An arm cradle on a lifting exoskeleton needs a soft lining that, together with two straps, also reaches round the part of the arm left open.

The cradle's inside has a 68 mm radius, covers 125° and is 66 mm wide. The largest arm has a 64 mm radius; thinner ones, down to 40 mm, must be wrapped too. Lengths below run on past the cradle's outer edge, along the tangent.

A 25 mm strap starts on the cradle's outside at that edge. From about 7 mm on, it has to lie on the arm side of the lining. A magnetic snap with a 10 mm neck, 33 mm past the edge and on the strap's line, holds the lining's end down on the strap. A second 25 mm strap starts on the outside at the cradle's inner edge and lies over the lining's end there; a buckle joins the two.

The lining presses on a sleeve with up to 105 N. It gets sweaty, must come off for washing, and covers a screw that needs occasional access. Quantity: 200 a year.

Four millimetres of padded fabric fills the space between a 68 mm cradle and a 64 mm arm. It is cut flat and bends into place, held by hook and loop, so it peels off for washing and to reach the screw. The hook half is self-adhesive and stays in the cradle; the loop half is sewn to the lining, because adhesive lets go of cloth in the wash. Before washing, the strap is drawn out of its buckle and the lining's slot.

At 92 mm wide it overhangs the cradle by 13 mm on each side, and the arm never meets a hard edge. It runs 20 mm past the inner edge and 58 mm past the outer one. These free ends are soft, so the straps can draw them in round a thin arm. On the largest arm, 402 mm round, the lining covers 218 mm and the straps cross the rest.

A slot of 6 × 27 mm, 7 mm past the outer edge, lets the 25 mm strap through to the arm side. A 10.3 mm hole takes the snap's neck, 25 mm from the end of the flap. The flap's corners are rounded by 44 mm, almost a half circle, which leaves no corner to catch on clothing. The other end has 20 mm corners.

The model, in CadQuery:

```python
"""Cuff pad, drawn bent as it lies in the cradle.

The arm's axis runs along y, through x = 16 and z = -133. Seen from that axis, the cradle's
inner edge is at -115 degrees and its outer edge at 10, counted from +z toward +x.
"""

import math
import cadquery as cq

ARM_X, ARM_Z, ARM_R = 16, -133, 64  # where the arm's axis lies, and the radius of the largest arm, 400 round
CUFF_PAD_T = 4
CUFF_PAD_W = 92
CUFF_WINGS = (20, 58)
CORNERS = (20, 44)
WRAP = -115
FLAP = 10
CATCH_NECK = 10
WEB_W = 25


def polar(radius, degrees):
    return radius * math.cos(math.radians(degrees)), radius * math.sin(math.radians(degrees))


def round_arm(degrees, radius, y=0):
    """A point beside the arm's axis: so many degrees round from +z toward +x."""
    c, s = polar(radius, degrees)
    return cq.Vector(ARM_X + s, y, ARM_Z + c)


def on_arm(degrees):
    """A plane on the pad's inside, facing away from the arm, with x along the tangent."""
    c, s = polar(1, degrees)
    return cq.Plane(origin=round_arm(degrees, ARM_R), xDir=(c, 0, -s), normal=(s, 0, c))


def rib(degrees):
    """The pad's cross-section at an angle round the arm."""
    inner, outer, y = ARM_R, ARM_R + CUFF_PAD_T, CUFF_PAD_W / 2
    corners = [(inner, -y), (inner, y), (outer, y), (outer, -y)]
    return cq.Wire.makePolygon([round_arm(degrees, r, e) for r, e in corners], close=True)


# the bend round the arm
bend = cq.Workplane(obj=cq.Solid.makeLoft([rib(WRAP + i / 6 * (FLAP - WRAP)) for i in range(7)]))

# the inner wing, whose corners take up its whole length
half = CUFF_PAD_W / 2
r = CORNERS[0]
dx, dy = polar(r, 45)
inner_wing = (
    cq.Workplane(on_arm(WRAP))
    .moveTo(0, half)
    .lineTo(0, -half)
    .threePointArc((-dx, r - half - dy), (-CUFF_WINGS[0], r - half))
    .lineTo(-CUFF_WINGS[0], half - r)
    .threePointArc((-dx, half - r + dy), (0, half))
    .close()
    .extrude(CUFF_PAD_T)
)

# the outer wing
length = CUFF_WINGS[1]
r = CORNERS[1]
dx, dy = polar(r, 45)
outer_wing = (
    cq.Workplane(on_arm(FLAP))
    .moveTo(0, -half)
    .lineTo(length - r, -half)
    .threePointArc((length - r + dx, r - half - dy), (length, r - half))
    .lineTo(length, half - r)
    .threePointArc((length - r + dx, half - r + dy), (length - r, half))
    .lineTo(0, half)
    .close()
    .extrude(CUFF_PAD_T)
)

pad = bend.union(inner_wing, glue=True, tol=0.001).union(outer_wing, glue=True, tol=0.001)

# the webbing's slot and the catch's hole, both in the outer wing
slot = (
    cq.Workplane(on_arm(FLAP))
    .workplane(offset=-3)
    .center(11 - 4, 0)
    .placeSketch(cq.Sketch().rect(6, WEB_W + 2).vertices().fillet(1))
    .extrude(CUFF_PAD_T + 6)
)
catch_hole = (
    cq.Workplane(on_arm(FLAP))
    .workplane(offset=-3)
    .center(CUFF_WINGS[1] - 25, 0)
    .circle((CATCH_NECK + 0.3) / 2)
    .extrude(CUFF_PAD_T + 6)
)

result = pad.cut(slot).cut(catch_hole)
```
